A bar along each side of a crawler's track joins it to two swinging links and a sprung strut. Positions run along the bar from the first link's pivot.

- Link pivots at 0 and 63 mm: shoulder screws, 5 mm shoulder, M4 thread.
- Strut pivot at 34.5 mm: 6 mm shoulder, M5 thread. The strut pushes up to 152 N, square to the screw, 16.5 mm out from the track's outer face.
- The screws' threads are weak in bending; side load must go through the shoulders.
- The track's edge lies 4 mm above the pivots' line. It has M3 threads at 24.5 and 48.5 mm, 8.5 mm in from the track's outer face.
- The links swing outside that outer face: the first 4 mm out, the second only 0.1 mm. The second has a notch that, when folded, clears the strut's screw and the 8.5 mm sleeve round it. The belt runs 12.5 mm in from the track's outer face.
- Wet pipe, 240 a year, usable on either side of the track.

The strut's overhang is the hard part. Its shoulder sits in a close pocket, 6 mm across and 5 mm deep. A 1.5 mm boss brings its mouth to 15 mm from the strut's force, so pressure at the mouth is 152 / (6 x 5) x (4 + 6 x 15 / 5) = 111 MPa. The bar is only 8 mm high, which leaves 1 mm of wall above and below the pocket, and 0.8 mm in the boss. I therefore take 7075-T6, whose yield is well above that of common grades. It also corrodes more readily in the wet, so the bar is anodised black.

The boss also gives the pocket and thread more length. The link pivots get 5 mm pockets, 4 mm deep. All three are cut in one set-up, so their spacing holds.

The bar is 75 mm long and 12 mm wide, flush with the track's face and clear of the belt. Two 3.4 mm holes through its height take the M3 screws. It is symmetrical top to bottom, so turning it over makes the other hand.

CAD program (build123d, mm):

```python
"""Rail."""

from functools import cache
from build123d import *

CLEAR = {1.6: 1.8, 2: 2.4, 2.5: 2.9, 3: 3.4, 4: 4.5}
LINK_PITCH = 63
STRUT_OFFSET = 34.5
PIVOT_D, STRUT_PIVOT_D = 5, 6
PILOT = {PIVOT_D: 4, STRUT_PIVOT_D: 5}  # depth of the close pocket that takes a shoulder screw's side load
CORE = 13.5
SIDE = 25.5
RAIL_START = 37.5
RAIL_HEIGHT = 8
RAIL_INNER = CORE
RAIL_BOSS = 1.5
RAIL_SCREWS, RAIL_SCREW_Z = (62, 86), 17
UP, DOWN = (Align.CENTER, Align.CENTER, Align.MIN), (Align.CENTER, Align.CENTER, Align.MAX)
PX = (1, 0, 0)
PY = (0, 1, 0)
PZ = (0, 0, 1)


def at(x, y, z, toward=PZ, along=None):
    """A place whose z points toward the given way, and whose x runs along the second."""
    return Location(Plane((x, y, z), x_dir=along or (PY if abs(toward[0]) > 0.99 else PZ if abs(toward[2]) < 1e-6 and toward[0] else PX), z_dir=toward))


def bore(d, depth):
    Cylinder(d / 2, depth, align=DOWN, mode=Mode.SUBTRACT)


def pivot_hole(d, depth):
    """The pocket for a shoulder of diameter d, and the thread under it."""
    bore(d, PILOT[d])
    bore(d - 1, depth)


@cache
def make_rail():
    width = SIDE - RAIL_INNER
    with BuildPart() as rail:
        with BuildSketch():
            with Locations((LINK_PITCH / 2, 0)):
                RectangleRounded(LINK_PITCH + 12, RAIL_HEIGHT, 3)
        extrude(amount=width)
        with Locations((STRUT_OFFSET, 0, width)):
            Cylinder(RAIL_HEIGHT / 2 - 0.2, RAIL_BOSS, align=UP)
        with Locations((0, 0, width), (LINK_PITCH, 0, width)):
            pivot_hole(PIVOT_D, width)
        with Locations((STRUT_OFFSET, 0, width + RAIL_BOSS)):
            pivot_hole(STRUT_PIVOT_D, width + RAIL_BOSS)
        with Locations([at(x - RAIL_START, RAIL_HEIGHT / 2, RAIL_SCREW_Z - RAIL_INNER, PY) for x in RAIL_SCREWS]):
            bore(CLEAR[3], RAIL_HEIGHT)
    return rail.part


result = make_rail()
```
